- The hob head of a large gear cutting machine is tilted 45 degrees each way to suit helical gears. This toothed rim on the head's round plate lets a motor turn it. Separate clamps hold the head during the cut.
- **Plate:** 970.09 mm in diameter and 50 mm thick. Two keys, 14 mm wide and 45 mm long, lie opposite each other in its rim and stand 3.5 mm out of it.
- **Pinion:** module 8, 17 teeth, 46 mm wide, 588 mm from the plate's centre.
- **Space:** within the plate's thickness, without touching the fixed face behind it; 540 mm radius at most.
- **Torque:** 23 kN m about the plate's centre, 35 kN m at peak.
- **Speed:** 1 degree a second, a few times per job.
- **Exposure:** cutting oil and fine chips.
- **Output:** 12 machines a year, one rim each.

The centre distance of 588 mm less the pinion's 68 mm leaves a pitch radius of 520 mm, which is 130 teeth of module 8. At peak torque a tooth carries 35/0.52 = 67 kN. Its root then sees about 67,000 x 2.2/(46 x 8) = 400 MPa, so I choose 42CrMo4 over plain steel.

Only a quarter of the rim is used, but a full ring can be hobbed like any gear. With an even number of teeth and two opposite keyways it can also be refitted half a turn round, which brings unworn teeth to the pinion.

The 970 mm bore is 0.09 mm smaller than the plate. That grip and the keys share the torque. The rim is 25 mm thick under the teeth and 21 mm at the keyways. A width of 46 mm matches the pinion and leaves 2 mm to each face of the plate.

The blank is flame-cut from plate, quenched and tempered to at least 900 MPa tensile strength, then rough-turned and stress-relieved before finish turning. Tempered so, the steel yields at about 650 MPa; left soft, it would yield at little more than the 400 MPa at the tooth root, and the nitrided skin would lack a firm core. Nitriding hardens the teeth at a temperature low enough to keep so slender a ring nearly true; the bore is ground afterwards.

CAD program (CadQuery, mm):

```python
"""Swivel ring."""

import math
import cadquery as cq


class Gear:
    """A spur gear: module, teeth, face width."""

    def __init__(self, m, z, face):
        self.m, self.z, self.face = m, z, face


PRESSURE_ANGLE, BACKLASH, HOB_CORNER = 20, 0.04, 0.2  # in modules: the backlash off each tooth, and the radius at the tip of the cutter
SWIVEL_RING = Gear(8, 130, 46)
SWIVEL_D = 970


def polar(r, degrees):
    return r * math.cos(math.radians(degrees)), r * math.sin(math.radians(degrees))


KEYS = {50: (14, 9, 5.5, 3.8)}  # DIN 6885: width, height, depth in shaft, in hub


def tooth_flank(m, z):
    """The curves of a flank from root to tip, as (radius, half angle in degrees): the fillet that the hob leaves, and the involute."""
    pitch, pressure = m * z / 2, math.radians(PRESSURE_ANGLE)
    base, tip = pitch * math.cos(pressure), pitch + m
    involute = lambda a: math.tan(a) - a
    half = lambda r: math.degrees((math.pi / 2 - BACKLASH) / z + involute(pressure) - involute(math.acos(base / r)))
    corner, sunk, blend = HOB_CORNER * m, (1.25 - HOB_CORNER) * m, []
    for tilt in ((math.pi / 2 - pressure) * (k / 4) ** 0.7 for k in range(5)):
        rolled = sunk * math.tan(tilt)
        u, v = rolled + corner * math.sin(tilt), pitch - sunk - corner * math.cos(tilt)
        blend.append((math.hypot(u, v), half(pitch) + math.degrees((sunk * math.tan(pressure) + corner / math.cos(pressure) + rolled) / pitch - math.atan(u / v))))
    start = blend[-1][0]
    flank = [(r, half(r)) for r in (start + (tip - start) * (k / 4) ** 1.5 for k in range(5))]
    return [blend[:-1] + flank[:1], flank]


def toothed_wire(z, flank, point):
    """The outline of z teeth; point(radius, angle) places a point of it."""
    blend, involute = flank
    (root, foot), (tip, land) = blend[0], involute[-1]
    rising = [(blend[0], blend[2], blend[4]), (involute[0], involute[3], involute[4])]
    arcs = [[(r, -a) for r, a in curve] for curve in rising]
    arcs.append([(tip, a) for a in (-land, 0, land)])
    arcs += [curve[::-1] for curve in reversed(rising)]
    arcs.append([(root, a) for a in (foot, 180 / z, 360 / z - foot)])
    edges = []
    for middle in (360 * k / z for k in range(z)):
        for arc in arcs:
            edges.append(cq.Edge.makeThreePointArc(*(point(r, middle + a) for r, a in arc)))
    return cq.Wire.assembleEdges(edges)


def gear_disc(gear):
    """A toothed disc with a tooth on +x."""
    rim = toothed_wire(gear.z, tooth_flank(gear.m, gear.z), lambda r, a: cq.Vector(*polar(r, a), -gear.face / 2))
    return cq.Workplane("XY").add(rim).toPending().extrude(gear.face)


bore = cq.Workplane("XY").cylinder(SWIVEL_RING.face, SWIVEL_D / 2)
keyways = cq.Workplane("XY").box(KEYS[50][0], SWIVEL_D + 2 * KEYS[50][3], SWIVEL_RING.face)

result = gear_disc(SWIVEL_RING).cut(bore).cut(keyways)
```
